Each contactor has two of these conductors, one towards each end, which bring 10 A from a control wire to a small contact; 400,000 are needed a year. Taking y from the contactor's middle and x from the terminal's axis, positive away from the main poles, a 2.5 mm contact tip sits at y = 6.3 and the M3.5 terminal screw at y = 35.8, with a clamp washer 6.8 x 7 mm in front and a captive nut behind. The housing has a 3.4 mm hole behind the part at (-1.2, 21.5), the wall towards a live main pole stands at x = -4.1, and between y = 27.6 and 31.2 a cover's snap arm bends in as far as x = 1.5 during assembly. The creepage path round the wall's outer end should be as long as possible, and the screw is turned with 1.2 N m.

Brass strip, 1.5 mm thick, is stiff enough for the terminal and conducts 10 A easily. The smallest section, beside the anchor thread, is 2.4 x 1.5 = 3.6 mm², or 2.8 A/mm².

The contact end is a finger 3 mm wide. From y = 18 the strap widens towards the poles, to x = -3.9, which makes room for an M3 thread at the housing's hole. A screw from behind holds the strap there.

On the other side the edge steps back from 1.5 to 0.8 mm, so the snap arm clears it by 0.7 mm. The pad under the washer has a 3.7 mm hole. Beyond the washer its corner is notched back to x = -2.3, which lengthens the creepage path to the main pole.

The part is flat, so the opposite end takes the same blank turned over, with its tip on the other face. It is pierced, tapped and blanked in one die.

The model, in OpenSCAD:

```openscad
// Aux strap. The lower one is the same blank, turned over.

$fn = 96;

AUX_Y = 35.8;
PAD_W = 6.6;
PAD_REACH = 5.8;
PAD_HOLE = 3.7;
AUX_T = 1.5;
AUX_W = 3;
AUX_START = 4.6;
AUX_SHANK_X = [-3.9, AUX_W / 2];  // each strap is wide on the side away from its cover's snap arm
AUX_SHANK_Y = 18;
AUX_ANCHOR = [(AUX_SHANK_X[0] + AUX_SHANK_X[1]) / 2, 21.5];
AUX_RELIEF_X = 0.8;  // its edge steps back where that arm bends in
AUX_RELIEF_Y = [24, 26];
AUX_NOTCH_X = -2.3;  // beyond the washer its end keeps off the pole block's wall, for creepage to the third pole
STRAP_SCREW_D = 3;
CORNER_R = 0.75;
EPS = 0.1;

AUX_OUTLINE = [
    [AUX_W / 2, AUX_START],
    [AUX_W / 2, AUX_RELIEF_Y[0]],
    [AUX_RELIEF_X, AUX_RELIEF_Y[1]],
    [AUX_RELIEF_X, AUX_Y - PAD_W / 2],
    [PAD_W / 2, AUX_Y - PAD_W / 2],
    [PAD_W / 2, AUX_Y + PAD_REACH],
    [AUX_NOTCH_X, AUX_Y + PAD_REACH],
    [AUX_NOTCH_X, AUX_Y + PAD_W / 2],
    [AUX_SHANK_X[0], AUX_Y + PAD_W / 2],
    [AUX_SHANK_X[0], AUX_SHANK_Y],
    [-AUX_W / 2, AUX_SHANK_Y],
    [-AUX_W / 2, AUX_START]
];

// Rounds every corner of a profile, outer ones first, then inner ones.
module round_corners(r) {
    offset(r = -r) offset(delta = r)
        offset(r = r) offset(delta = -r)
            children();
}

module hole(at, d) {
    translate([at[0], at[1], -EPS])
        cylinder(d = d, h = AUX_T + 2 * EPS);
}

module strap() {
    difference() {
        linear_extrude(height = AUX_T)
            round_corners(CORNER_R)
                polygon(AUX_OUTLINE);
        hole([0, AUX_Y], PAD_HOLE);
        hole(AUX_ANCHOR, STRAP_SCREW_D);
    }
}

strap();
```
